This plate lies at mid-height in a rack-mounted RF generator, with mains and DC units on top and 13.56 MHz amplifiers below.

Measured in mm, x from the middle and y back from the front panel's face:
- Side walls 417 apart, screwed on at y 94.5, 214.5, 334.5 and 454.5.
- Screen in front at y 66, screwed at x ±50 and ±150; rear panel at y 543, its flanges' inner faces at x ±206.5 from y 524.
- Heat: 1,350 W into a copper water tube, 10 across, true to 1 sideways; six legs 70 apart, bends centred at y 150 and 365.
- Hottest parts: 130 x 60 amplifier blocks underneath at x ±70, y 228.
- Two 30 mm hexagon water fittings, x ±175, y 507 to 543, to be held against a spanner.
- Cables pass at (140, 148) and (195, 470).
- Screws in both faces, by hole list.
- Under 10 kg. 600 a year.

The plate is heat sink, frame and screen at once, so it is one piece of 6061 aluminium, 16 mm thick, milled on both faces. Solid copper would weigh 417 × 476 × 16 mm × 8.9 g/cm³ = 28 kg; aluminium is 8.6 kg before cutting.

The tube's groove opens underneath, where the amplifiers sit. Its 12 mm width leaves 1 mm each side of the tube for filled epoxy. At 10.2 mm deep it keeps the tube just below the face, so the blocks seat flat. Only 5.8 mm remains above it, and the top's threaded holes go deeper, so they all stand clear of the tube's path.

Forks 30.4 mm wide hold two flats of each fitting and keep spanner torque off the soft tube. The rear corners taper by 7.5 mm to pass the panel's flanges. Both cable holes are bevelled 2 mm to spare the insulation.

CAD program (CadQuery, mm):

```python
"""Cold plate."""

import cadquery as cq

PANEL_T = 4
BODY_W = 424.5
DEPTH = 545
SHEET = 2
COVER_T = 1.5
BODY_L = DEPTH - PANEL_T
COVER_PLAY = 0.25
PAN_W = BODY_W - 2 * (COVER_T + COVER_PLAY + SHEET)
PLATE_SCREW_Y = (-180, -60, 60, 180)
PITCH = {3: 0.5, 4: 0.7, 5: 0.8}
PLATE_T, PLATE_FRONT, PLATE_REAR = 16, 66, 542
CORNER_CUT = (7.5, 42)  # the plate's rear corners pass inside the rear panel's flanges
TAP_DEPTH = {3: 8, 4: 9, 5: 11.5}
TUBE_D = 10
GROOVE_W, GROOVE_DEPTH, BOND = 12, 10.2, 0.05  # the bent tube may stray 1 to each side in its bed of filled epoxy
TUBE_LEGS, TUBE_PITCH, TUBE_FRONT, TUBE_REAR = 6, 70, 150, 365  # front and rear: centres of the bends
TUBE_X, TUBE_Z = (TUBE_LEGS - 1) * TUBE_PITCH / 2, GROOVE_DEPTH - BOND - (TUBE_D + PLATE_T) / 2
FITTING_AF = 30
FITTING_L = 36
SOCKET_L = 10
FORK_W, FORK_Y, FORK_R = FITTING_AF + 0.4, 498, 8.5  # a fork of the plate takes a union's torque on two flats of the fitting
TUBE_END = DEPTH - SHEET - FITTING_L + SOCKET_L
WIREWAY_AT, WIREWAY_D, WIREWAY_BEVEL, SENSOR_WAY_AT, SENSOR_WAY_D = (140, 148), 30, 2, (195, 470), 12
PARTITION_Y = 68
PARTITION_SCREW_X = (-193, 0, 193)
FOOT = 22
SCREEN_AT = (112, 465)
SCREEN_SCREW_X = (-40, 40)
SHIELD_SCREW_X = (-150, -50, 50, 150)
AUX_AT, FILTER_AT, CONTACTOR_AT, RECTIFIER_AT = (-156, 450), (-25, 437), (-150, 295), (-150, 215)
AUX_HOLES, FILTER_HOLES, CONTACTOR_HOLES = [(-42, -44), (42, 44)], [(-41, -24), (41, 24)], [(-12, -34), (17, 34)]
LINK_AT, TRANSFORMER_AT, CHOKE_AT = (-155, 145), (-5, 348), (75, 348)
DEVICE_X = 91
DEVICE_ROWS = (-10, 12, 34, 56)
SPREADER_BOLTS = (114, 46)
SLEEVE = (26, 12.8, 28.5)
SLEEVE_Y = 53
BAR_PITCH = 90
BALANCE_HOLES = (13, 42)
BALANCE_AT = (0, -40)
CONTROL_BOARD = (90, 190), (0, 0), [(x, y) for x in (-39, 39) for y in (-89, 0, 89)]
CONVERTER_BOARD = (150, 170), (0, 0), [(-69, -79), (69, -79), (-69, 79), (69, 79), (12, -56), (0, 58)]
DRIVER_BOARD = (160, 56), (0, 0), [(x, y) for x in (-74, 74) for y in (-22, 22)]
AMPLIFIER_BOARD = (100, 180), (0, 30), [(x, y) for x in (-45, 45) for y in (-55, 115)]
FILTER_BOARD = (230, 106), (-15, 0), [(x, y) for x in (-124, -45, 94) for y in (-47, 47)]
INRUSH_BOARD = (72, 96), (0, 0), [(x, y) for x in (-30, 30) for y in (-42, 42)]
CONTROL_AT, CONVERTER_AT, INRUSH_AT, DRIVER_AT, LOW_PASS_AT = (157, 290), (0, 190), (-85, 335), (0, 98), (0, 418)
AMPLIFIER_AT = [(-70, 228), (70, 228)]


def grid(dx, dy, centre=(0, 0)):
    return [(centre[0] + i * dx / 2, centre[1] + j * dy / 2) for i in (-1, 1) for j in (-1, 1)]


def pair(dx, centre=(0, 0)):
    return [(centre[0] + i * dx / 2, centre[1]) for i in (-1, 1)]


def on(origins, points):
    """The places of points about each of the origins."""
    return [(ox + x, oy + y) for ox, oy in origins for x, y in points]


# each face's points are in its own frame, seen from outside the plate
DC = cq.Workplane("XY", origin=(0, 0, PLATE_T / 2))
RF = cq.Workplane(cq.Plane(origin=(0, 0, -PLATE_T / 2), xDir=(-1, 0, 0), normal=(0, 0, -1)))
WALL_Y = PANEL_T + BODY_L / 2
WALLS = [
    cq.Workplane(cq.Plane(origin=(side * PAN_W / 2, WALL_Y, 0), xDir=(0, side, 0), normal=(side, 0, 0)))
    for side in (1, -1)
]
SHIELD_WALL = cq.Workplane("XZ", origin=(0, PLATE_FRONT, 0))

TOROIDS = [LINK_AT, TRANSFORMER_AT, CHOKE_AT]
MOSFETS = on([CONVERTER_AT], [(-DEVICE_X, y) for y in DEVICE_ROWS])
DIODES = on([CONVERTER_AT], [(DEVICE_X, y) for y in DEVICE_ROWS])
SHIELD_HOLES = [(x, 0) for x in SHIELD_SCREW_X]
PARTITION_FEET = [(x, PARTITION_Y + FOOT / 2) for x in PARTITION_SCREW_X]
SCREEN_FEET = [(SCREEN_AT[0] + FOOT / 2, SCREEN_AT[1] - x) for x in SCREEN_SCREW_X]
UNIT_SCREWS = on([AUX_AT], AUX_HOLES) + on([FILTER_AT], FILTER_HOLES) + on([CONTACTOR_AT], CONTACTOR_HOLES)
DC_POSTS = on([CONTROL_AT], CONTROL_BOARD[2]) + on([CONVERTER_AT], CONVERTER_BOARD[2]) + on([INRUSH_AT], INRUSH_BOARD[2])
RF_POSTS = on([DRIVER_AT], DRIVER_BOARD[2]) + on(AMPLIFIER_AT, AMPLIFIER_BOARD[2]) + on([LOW_PASS_AT], FILTER_BOARD[2])
BAR_HOLES = pair(BAR_PITCH, (0, SLEEVE_Y + SLEEVE[2]))
BAR_FEET = on(AMPLIFIER_AT, BAR_HOLES)
BALANCE_SCREWS = on([LOW_PASS_AT], grid(*BALANCE_HOLES, BALANCE_AT))
SPREADER_FIXINGS = on(AMPLIFIER_AT, grid(*SPREADER_BOLTS))

DC_TAPS = {3: DC_POSTS + MOSFETS + DIODES, 4: UNIT_SCREWS + PARTITION_FEET + SCREEN_FEET + [RECTIFIER_AT], 5: TOROIDS}
RF_TAPS = {3: RF_POSTS + BAR_FEET + BALANCE_SCREWS, 4: SPREADER_FIXINGS}


def tapped(body, face, d, at):
    depth = TAP_DEPTH[d]
    body = body.copyWorkplane(face).pushPoints(at).hole(d, depth)
    return body.copyWorkplane(face).pushPoints(at).hole(d - PITCH[d], depth + 3 * PITCH[d])


def serpentine():
    x = -TUBE_X
    path = cq.Workplane("XY", origin=(0, 0, TUBE_Z)).moveTo(x, TUBE_END)
    for leg in range(TUBE_LEGS - 1):
        y, way = (TUBE_FRONT, TUBE_REAR)[leg % 2], (-1, 1)[leg % 2]
        path = path.lineTo(x, y).threePointArc(
            (x + TUBE_PITCH / 2, y + way * TUBE_PITCH / 2), (x + TUBE_PITCH, y)
        )
        x += TUBE_PITCH
    return path.lineTo(TUBE_X, TUBE_END)


# plate with its bevelled wireways
x, (dx, dy) = PAN_W / 2, CORNER_CUT
part = (
    cq.Workplane("XY")
    .polyline([
        (-x, PLATE_FRONT), (x, PLATE_FRONT), (x, PLATE_REAR - dy),
        (x - dx, PLATE_REAR), (dx - x, PLATE_REAR), (-x, PLATE_REAR - dy),
    ])
    .close()
    .moveTo(*WIREWAY_AT).circle(WIREWAY_D / 2)
    .moveTo(*SENSOR_WAY_AT).circle(SENSOR_WAY_D / 2)
    .extrude(PLATE_T / 2, both=True)
    .edges("%CIRCLE").chamfer(WIREWAY_BEVEL)
)

# forks for the fittings
forks = (
    cq.Workplane("XY")
    .pushPoints([(-TUBE_X, PLATE_REAR), (TUBE_X, PLATE_REAR)])
    .rect(FORK_W, 2 * (PLATE_REAR - FORK_Y))
    .extrude(PLATE_T, both=True)
    .edges("|Z").fillet(FORK_R)
)
part = part.cut(forks)

# groove for the tube
groove = (
    cq.Workplane("XZ", origin=(-TUBE_X, TUBE_END, GROOVE_DEPTH - (GROOVE_W + PLATE_T) / 2))
    .moveTo(-GROOVE_W / 2, -GROOVE_DEPTH)
    .lineTo(-GROOVE_W / 2, 0)
    .threePointArc((0, GROOVE_W / 2), (GROOVE_W / 2, 0))
    .lineTo(GROOVE_W / 2, -GROOVE_DEPTH)
    .close()
    .sweep(serpentine())
)
part = part.cut(groove)

# tapped holes
for taps, face in ((DC_TAPS, DC), (RF_TAPS, RF)):
    for d, at in taps.items():
        part = tapped(part, face, d, at)
for wall in WALLS:
    part = tapped(part, wall, 4, [(y, 0) for y in PLATE_SCREW_Y])
part = tapped(part, SHIELD_WALL, 4, SHIELD_HOLES)

result = part
```
